Inside a tailstock, bearing grease must not reach the brake. The part wanted here holds the seal between them and also backs the brake's return springs. Datum: the end face of the housing boss, positive to the rear.

- Boss: 126 mm bore, 150 mm outside; six M5 threads on a 138 mm circle.
- Seal: 85 × 110 × 10 mm, from −7.5 to +2.5 mm, on an 85 mm shaft.
- Bearing locknut: 120 mm diameter, its rear at −9 mm. It must be reachable once this part is off.
- Springs: twelve, 12 mm diameter, on a 175 mm circle, bearing at the datum plane with 2.2 kN in total.
- Piston: its body comes to −0.6 mm; its rim, of 190 mm inside diameter, passes outside this part.
- Rotating brake disc: front face at +7 mm.

We build 300 a year.

One turned C45 piece can do both jobs, since the spring circle lies just outside the boss. The spigot, joint face and seal bore are cut in one chucking, which keeps the seal true to the shaft.

The spigot is 125.94 mm in diameter and reaches 8 mm into the boss, 1 mm short of the locknut. The seal goes in from the front, against a 2.5 mm lip with a 94 mm bore.

A flange 188 mm in diameter and 5 mm thick covers the springs. It passes 1 mm inside the piston's rim and leaves 2 mm to the disc.

The springs push outside the screw circle. Taken as a lever about the boss's inner edge, each M5 screw sees at most about 370 N × 24.5 / 6 = 1.5 kN. Low button heads sit in 3 mm counterbores, clear of the disc. Only 2 mm of flange is left under them.

The part in FreeCAD (millimetres):

```python
"""Seal carrier. Backs the return springs and holds the middle seal; it comes off for the locknut with the cylinder still full.

Z points to the rear from the front end of the spigot; the brief's datum, the end face of the boss, lies at z = 8.
"""

import FreeCAD as App
import Part
from FreeCAD import Vector

EDGE, BREAK = 1, 0.5  # chamfers
SPIGOT_PLAY = 0.06  # H7/f6
CLEARANCE = {5: 5.5, 8: 9, 12: 13.5}
COUNTERBORE = {5: 10, 8: 14, 12: 20}
MIDDLE_SEAL = (85, 110, 10)
SEAL_SPARE = 0.5
NUT_ROOM_D = 126
CARRIER_D, CARRIER_T, CARRIER_BORE, CARRIER_LIP = 188, 5, 94, 2.5
ANCHORS = 6
ANCHOR_PCD = 138
ANCHOR_SINK = 3
CARRIER_L = SEAL_SPARE + MIDDLE_SEAL[2] + CARRIER_LIP


def half_section(*corners):
    """Half section of a round piece from (diameter, z) corners; a third number chamfers the corner."""
    points = []
    for i, (d, z, *size) in enumerate(corners):
        corner = Vector(d / 2, 0, z)
        if size:
            for near_d, near_z, *_ in (corners[i - 1], corners[(i + 1) % len(corners)]):
                along = Vector(near_d / 2, 0, near_z) - corner
                along.normalize()
                points.append(corner + along * size[0])
        else:
            points.append(corner)
    return Part.Face(Part.makePolygon(points + points[:1]))


seal_d, spigot_d = MIDDLE_SEAL[1], NUT_ROOM_D - SPIGOT_PLAY
joint, seat = CARRIER_L - CARRIER_T, CARRIER_L - CARRIER_LIP
carrier = half_section(
    (seal_d, 0, EDGE), (spigot_d, 0, BREAK), (spigot_d, joint), (CARRIER_D, joint), (CARRIER_D, CARRIER_L, BREAK),
    (CARRIER_BORE, CARRIER_L), (CARRIER_BORE, seat), (seal_d, seat)
).revolve(Vector(0, 0, 0), Vector(0, 0, 1), 360)

anchor = Part.makeCylinder(CLEARANCE[5] / 2, CARRIER_L, Vector(ANCHOR_PCD / 2, 0, 0)).fuse(
    Part.makeCylinder(COUNTERBORE[5] / 2, ANCHOR_SINK, Vector(ANCHOR_PCD / 2, 0, CARRIER_L - ANCHOR_SINK)))
for i in range(ANCHORS):
    carrier = carrier.cut(anchor.rotated(Vector(0, 0, 0), Vector(0, 0, 1), i * 360 / ANCHORS))

result = carrier
Part.show(result)
```
